The front caster of a robot vacuum swivels on an upright pin, which also keeps it from falling out when the robot is lifted. A firm pull of about 25 N should free it for cleaning.

Datum: the top of the caster's fork, heights positive upward.

- Fork: acetal, 4.2 bore from 0 down to -9.5. Below that the roller's top passes at -12.1.
- Socket in the chassis: ABS, 4.1 bore from 0 up to about 13.4. Then four sprung fingers narrow to 3.3 at 14.0 to 14.3, and slope open again at 45 degrees to 4.7 at 15.0, so that a pull on the pin spreads them. There is free room up to 18.

The robot's weight goes from fork to chassis directly. The pin takes sideways knocks, up to 10 N at floor level, 30 below the datum. Wet hair and dust collect here. One to a robot, 100,000 a year.

A headed pin is the natural form: cold heading makes shank and head from wire in one go, and the groove is rolled. Zinc keeps rust off.

The shank is 4 across, free to turn in the fork's 4.2 bore and steady in the 4.1 socket. A knock of 10 N at the floor bends it with 10 x 30 / 6.3 = 48 MPa, well within soft steel.

The head is 7 across, so it holds the fork, and 2.2 thick. Its top lies 0.3 below the fork's ceiling, which lets the fork swivel, and its underside lies about 0.1 above the roller once the pin is home. That gap has to be small: the caster goes in with its roller fitted, and only the roller can push the pin up. A head 1.4 thick would leave 0.9. The groove's upper edge would then stop at 14.6 - 0.9 = 13.7, 0.6 short of the top of the fingers' lips at 14.3, so they wouldn't catch and the head would rub on the roller. With 0.1 the edge comes to 14.6 - 0.1 = 14.5, past the lips. The groove also starts low, at 13.1. From 13.4 the shank would meet the narrowing fingers, 4 across at 13.475, after a rise of under 0.1, and their spring would then press the head onto a roller that touches it. From 13.1 the pin has 13.475 - 13.1 = 0.375 free, more than the 0.3 up to the fork's ceiling, so only its own weight can lie on the roller.

The groove, 3.2 across, runs from 13.1 to 14.6 and gives the fingers' 3.3 lips room to close. Above it the pin returns to 4 and tapers to 3 at its tip, which spreads the fingers on the way in. It ends at 16.5.

CAD program (FreeCAD, mm):

```python
"""Caster stem, the pin on which the fork swivels. z counts from the floor: the datum, the top of the fork's hub, is z = 30. FORK_TOP is the top of the fork's wide part, 7.5 lower."""

import FreeCAD as App
import Part
from FreeCAD import Vector

THIN = 2
FORK_TOP = 22.5
STEM_D = 4
STEM_GROOVE_D = 3.2
STEM_GROOVE = (43.1, 44.6)  # it starts low, so that the fingers don't press the head onto the roller
STEM_END = 46.5


def turned(profile):
    """Revolves a profile of (radius, z) about the z axis."""
    points = [Vector(r, 0, z) for r, z in profile]
    section = Part.Face(Part.makePolygon(points + points[:1]))
    return section.revolve(Vector(0, 0, 0), Vector(0, 0, 1), 360)


# The head reaches down almost to the roller, which pushes the pin home
STEM_HEAD = [(r, FORK_TOP - THIN - z) for r, z in ((0, 2.5), (3.2, 2.5), (3.5, 2.2), (3.5, 0.3), (STEM_D / 2, 0.3))]
STEM_TIP = [(STEM_D / 2, STEM_END - 0.8), (STEM_D / 2 - 0.5, STEM_END), (0, STEM_END)]

r, (low, high) = STEM_D / 2, STEM_GROOVE
stem = turned([*STEM_HEAD, (r, low), (STEM_GROOVE_D / 2, low), (STEM_GROOVE_D / 2, high), (r, high), *STEM_TIP])

result = stem
Part.show(result)
```
